Background: a valve block rides behind a slide that leans 8.5° from the vertical, clamped in the same bolted joint that holds the slide. Its bracket is wanted. Datum: the slide's centre line (y = 0), its lower end (z = 0), and the mount plate's rear face (x = 0, positive to the rear).

Requirements:
- Lie flat on the mount plate, under four M8 bolts at y ±59, z 49 and 115.
- Clear four M5 cap heads, 8.5 mm across, that sit on the mount plate at y ±18, z 40 and 120.
- Let two 5 mm dowels pass at y 45, z 45 and 122.
- Carry the valve block on a seat square to the plate at z 172, held from below by two M4 screws at x 15, y −20 and 50.
- Valve block: 0.5 kg, with a 50 N pull on its cables 59 mm behind the plate.
- Dry air with crumbs.
- Quantity: 10 a year.

One sheet with one fold gives both faces: a wall for the bolted joint and a flange for the valve block. It is 3 mm stainless 304, laser cut and folded at a 3 mm inner radius.

The wall is 140 mm wide, so it takes all four M8 bolts in 9 mm holes. Four 11 mm holes let the M5 heads pass and bear on the mount plate itself. The dowels pass through 5.5 mm holes, because they locate other parts and must not fight this one.

The flange is 112 mm wide and reaches 22 mm back, enough for the two M4 screws at 15 mm. Its top lies at z 172. A 50 N pull acts about 53 mm behind the fold, which makes 2.7 N m. Over 112 × 3²/6 = 168 mm³ that is 16 MPa, so the flange needs no gussets, and the screws stay easy to reach from below.

CAD program (build123d, mm):

```python
"""Carrier. Bracket of the valve terminal.

x counts from the slide's front face: the mount plate's rear face, the brief's x = 0, lies at x = 72 here. y and z are the brief's.
"""

from build123d import *

PLATE = 3
CLEAR = {4: 4.5, 5: 5.5, 6: 6.6, 8: 9}  # ISO 273, medium
DOWEL = 5
SLIDE_H = 66
BASE_SCREWS = [(y, z) for y in (-18, 18) for z in (40, 120)]
MOUNT_T = 6
MOUNT_W = 144
MOUNT_BOLTS = [(y, z) for y in (-59, 59) for z in (49, 115)]
CARRIER_X, CARRIER_Z, CARRIER_NEAR = SLIDE_H + MOUNT_T, (30, 172), -68
CARRIER_TOP = (-48, 64, 94)  # the top flange: from y, to y, out to x
FLANGE_DOWELS = [(45, 45), (45, 122)]
TERMINAL_SCREWS = [(87, -20), (87, 50)]
CUT, ADD = Mode.SUBTRACT, Mode.ADD


def block(xs, ys, zs, mode=ADD):
    """A box between three pairs of coordinates."""
    with Locations((sum(xs) / 2, sum(ys) / 2, sum(zs) / 2)):
        Box(abs(xs[1] - xs[0]), abs(ys[1] - ys[0]), abs(zs[1] - zs[0]), mode=mode)


def rod(d, start, end, mode=ADD):
    """A cylinder from point to point."""
    way = Vector(end) - Vector(start)
    with Locations(Plane(origin=start, z_dir=way)):
        Cylinder(d / 2, way.length, align=(Align.CENTER, Align.CENTER, Align.MIN), mode=mode)


def rod_x(d, y, z, xs, mode=ADD):
    rod(d, (xs[0], y, z), (xs[1], y, z), mode)


def rod_z(d, x, y, zs, mode=ADD):
    rod(d, (x, y, zs[0]), (x, y, zs[1]), mode)


def outline(*corners):
    """A polygon; a third number rounds its corner."""
    face = Face(Wire.make_polygon([c[:2] for c in corners]))
    for x, y, radius in [c for c in corners if len(c) == 3]:
        face = face.fillet_2d(radius, [face.vertices().sort_by_distance((x, y, 0))[0]])
    return face if face.normal_at().Z > 0 else -face


def folded(thickness, *corners):
    """The section of a folded sheet whose middle line runs through the corners."""
    points = [Vector(c) for c in corners]
    ways = [(b - a).normalized() for a, b in zip(points, points[1:])]
    faces = []
    for side in (1, -1):
        out = [Vector(-w.Y, w.X) * side * thickness / 2 for w in ways]
        bends = [(*tuple(p + m + n)[:2], thickness * (1 if a.cross(b).Z * side > 0 else 2)) for p, m, n, a, b in zip(points[1:], out, out[1:], ways, ways[1:])]
        faces.append([tuple(points[0] + out[0])[:2], *bends, tuple(points[-1] + out[-1])[:2]])
    return outline(*faces[0], *faces[1][::-1])


x, z = CARRIER_X + PLATE / 2, CARRIER_Z[1] - PLATE / 2
with BuildPart() as carrier:
    block((CARRIER_X, CARRIER_X + PLATE), (CARRIER_NEAR, MOUNT_W / 2), (CARRIER_Z[0], CARRIER_Z[1] - 2 * PLATE))
    fillet(carrier.edges().filter_by(Axis.X).group_by(Axis.Z)[0], 6)
    with BuildSketch(Plane.XZ.offset(-CARRIER_TOP[1])):
        add(folded(PLATE, (x, z - 10), (x, z), (CARRIER_TOP[2], z)))
    extrude(amount=CARRIER_TOP[1] - CARRIER_TOP[0])
    fillet(carrier.edges().filter_by(Axis.Z).group_by(Axis.X)[-1], 5)
    for hole in MOUNT_BOLTS:
        rod_x(CLEAR[8], *hole, (x - PLATE, x + PLATE), CUT)
    for hole in BASE_SCREWS:
        rod_x(11, *hole, (x - PLATE, x + PLATE), CUT)  # room for the screw heads
    for hole in FLANGE_DOWELS:
        rod_x(CLEAR[DOWEL], *hole, (x - PLATE, x + PLATE), CUT)
    for hole in TERMINAL_SCREWS:
        rod_z(CLEAR[4], *hole, (z - PLATE, z + PLATE), CUT)

result = carrier.part
```
